On the left flank of an indoor delivery robot, one cover must hide a drive wheel and lead the eye up into the post above. Heights are from the floor, widths from the robot's centre line, lengths from its middle. The cover spans 40 to 383 high. The tyre's outer face is at 225. A round light, 207 across, sits 9 behind the middle and 186 high; its flange bears on the cover's inside at 236. A scanner looks out through a gap from 165 to 209 high, from the light forward. At the top the cover must match the post's foot: a flat face at 298 from 104 behind to 126 ahead, with walls slanting back to 168 behind and ahead at 247.5. The corners of that face are rounded to a 28 radius; 104 and 126 are taken before rounding. The front and rear covers meet this one along bowed seams, 200 from the middle at top and bottom and 245 at half height. People brush against it, and it comes off sideways for wheel service: four blocks glued inside it hold it to the chassis by magnets, so it needs no screw holes. The yearly need is 40.

Everything here has to leave a mould in one direction, straight out from the robot's side. ABS sheet is vacuum-formed to a 3 mm wall and then routed; at 40 a year that needs only one simple mould.

The side is barrelled, from 241 at top and bottom to 250 at half height. A cheek grows out of it to 298 to meet the post's foot, and curves back into the side on a 340 radius. Its walls lean about 40 and 52 degrees from the draw.

The light would be buried behind that cheek, so a conical dish opens around it, from 132 radius to 165 at its mouth. That cone also widens outward and releases.

The router cuts a 208 hole for the light and opens the scanner's gap from there to the front edge. The end edges are bowed, reaching 245 at half height and 200 at top and bottom.

CAD program (FreeCAD, mm):

```python
"""Side skin left."""

import math
import FreeCAD as App
import Part
from FreeCAD import Vector

THIN = 1.52
SKIN = 3  # wall of all covers
SIDES = (1, -1)
X, Y, Z = Vector(1, 0, 0), Vector(0, 1, 0), Vector(0, 0, 1)
SKIRT_Z, BASE_TOP = 40, 383
BELLY_Z = (SKIRT_Z + BASE_TOP) / 2
BULGE = 9  # of the skins at half height
SIDE_X, SEAM_Y, SEAM_BOW = 241, 200, 45
SLOT_Z0, SLOT_Z1 = 165, 209  # laser slot
DISC_Y = -9
DISC_Z = 186
DISH_R = 104
DISH_X = 239
DISH = ((132, 250), (165, 300))  # radius and x of the dish's knee and of its mouth in the cheek
CHEEK_Z, CHEEK_R = 330, 340  # the cheek starts to curve in; its radius
LINER_X = 246
ARCH_X = 298
ARCH_R = 28
RIM_X = LINER_X + THIN
ARCH_REAR = -168
REAR_CREASE, FRONT_CREASE, ARCH_FOOT_FRONT = -104, 126, 168  # the upright's foot


def arc_outline(start, middle, end, *corners):
    """A face within an arc and the straight lines from its end through the corners back to its start."""
    arc = Part.Arc(start, middle, end).toShape()
    lines = Part.makePolygon([end, *corners, start])
    return Part.Face(Part.Wire([arc] + lines.Edges))


def swell(z):
    """0 at the skirt and the top of the base, 1 at half height."""
    return 1 - ((z - BELLY_Z) / (BASE_TOP - BELLY_Z)) ** 2


def side_profile(inset, y):
    """The right side of the base from the front."""
    low, belly, high = [Vector(SIDE_X + BULGE * swell(z) - inset, y, z) for z in (SKIRT_Z - 30, BELLY_Z, BASE_TOP + 30)]
    return arc_outline(low, belly, high, Vector(200, y, high.z), Vector(200, y, low.z))


def arch_section(inset, root, crest):
    """An upright from above: two slanted walls, which run on inward to x = root."""
    def wall(edge, crease, way, x):
        slope = (crease - edge) / (ARCH_X - RIM_X)
        return Vector(x, edge + slope * (x - RIM_X) + way * inset * math.hypot(1, slope), SKIRT_Z)
    corners = [wall(ARCH_REAR, REAR_CREASE, 1, root), wall(ARCH_REAR, REAR_CREASE, 1, crest),
               wall(ARCH_FOOT_FRONT, FRONT_CREASE, -1, crest), wall(ARCH_FOOT_FRONT, FRONT_CREASE, -1, root)]
    return Part.Face(Part.makePolygon(corners + corners[:1]))


def dish_cone(r0, x0, r1, x1, seam):
    """A cone about the disc's axis, its seam turned by an angle from straight up."""
    cone = Part.makeCone(r0, r1, x1 - x0, Vector(x0, DISC_Y, DISC_Z), X)
    cone.rotate(Vector(0, DISC_Y, DISC_Z), X, seam)
    return cone


def side_body(inset):
    """The right flank: a barrelled side, the cheek that carries the upright's foot down, and the dish of the light disc."""
    root, radius = SIDE_X - 25 - inset, CHEEK_R - inset
    (knee_r, knee_x), (mouth_r, mouth_x) = DISH

    # cheek
    x0 = ARCH_X - CHEEK_R
    diagonal = radius * math.sqrt(0.5)
    curve = arc_outline(Vector(x0, -300, CHEEK_Z - radius), Vector(x0 + diagonal, -300, CHEEK_Z - diagonal),
                        Vector(x0 + radius, -300, CHEEK_Z), Vector(x0 + radius, -300, 450), Vector(x0, -300, 450))
    flank = arch_section(inset, root, ARCH_X + 30).extrude(Z * (BASE_TOP + 30 - SKIRT_Z))
    flank = flank.common(curve.extrude(Y * 600))
    creases = [e for e in flank.Edges if e.CenterOfMass.x > SIDE_X and e.BoundBox.ZLength > 20]
    flank = flank.makeFillet(ARCH_R - inset, creases)

    # barrelled side
    flank = flank.fuse(side_profile(inset, -SEAM_Y - 75).extrude(Y * (2 * SEAM_Y + 150)))

    # dish, with the seams of its cones in the open: below the cheek and in the laser slot
    r, x = knee_r + 0.7 * inset, knee_x + 1 - 0.8 * inset
    flank = flank.cut(dish_cone(r, x, mouth_r + 1.2 * inset, mouth_x, 180))
    flank = flank.cut(dish_cone(DISH_R + 6 + inset / 4, DISH_X - inset, r, x, -90))

    def on_dish(p):
        return abs(math.hypot(p.y - DISC_Y, p.z - DISC_Z) - knee_r - 1.2 * inset
                   - (p.x - knee_x - 1) * (mouth_r - knee_r) / (mouth_x - knee_x - 1)) < 0.3

    lip = []
    for e in flank.Edges:
        points = e.discretize(11)
        if points[5].x > knee_x + 4 and all(on_dish(points[i]) for i in (2, 5, 8)):
            lip.append(e)
    return flank.makeFillet(5 - inset, lip)


def side_trim():
    """The routed outline of a side skin, drawn out along x."""
    x = SIDE_X - 15
    front, rear = [Part.Arc(Vector(x, k * SEAM_Y, SKIRT_Z), Vector(x, k * (SEAM_Y + SEAM_BOW), BELLY_Z),
                            Vector(x, k * SEAM_Y, BASE_TOP)).toShape() for k in SIDES]
    bottom, top = [Part.LineSegment(Vector(x, -SEAM_Y, z), Vector(x, SEAM_Y, z)).toShape() for z in (SKIRT_Z, BASE_TOP)]
    trim = Part.Face(Part.Wire([front, top, rear, bottom])).extrude(X * (320 - x))

    # disc opening, which runs out into the laser slot
    x -= 5
    y0, y1 = [DISC_Y + math.sqrt(DISH_R ** 2 - (z - DISC_Z) ** 2) for z in (SLOT_Z0, SLOT_Z1)]
    opening = arc_outline(Vector(x, y0, SLOT_Z0), Vector(x, DISC_Y - DISH_R, DISC_Z), Vector(x, y1, SLOT_Z1),
                          Vector(x, 300, SLOT_Z1), Vector(x, 300, SLOT_Z0))
    return trim.cut(opening.extrude(X * (330 - x)))


def make_side_skin_right():
    return side_body(0).common(side_trim()).cut(side_body(SKIN))


part = make_side_skin_right()

result = part.mirror(Vector(0, 0, 0), X)
Part.show(result)
```
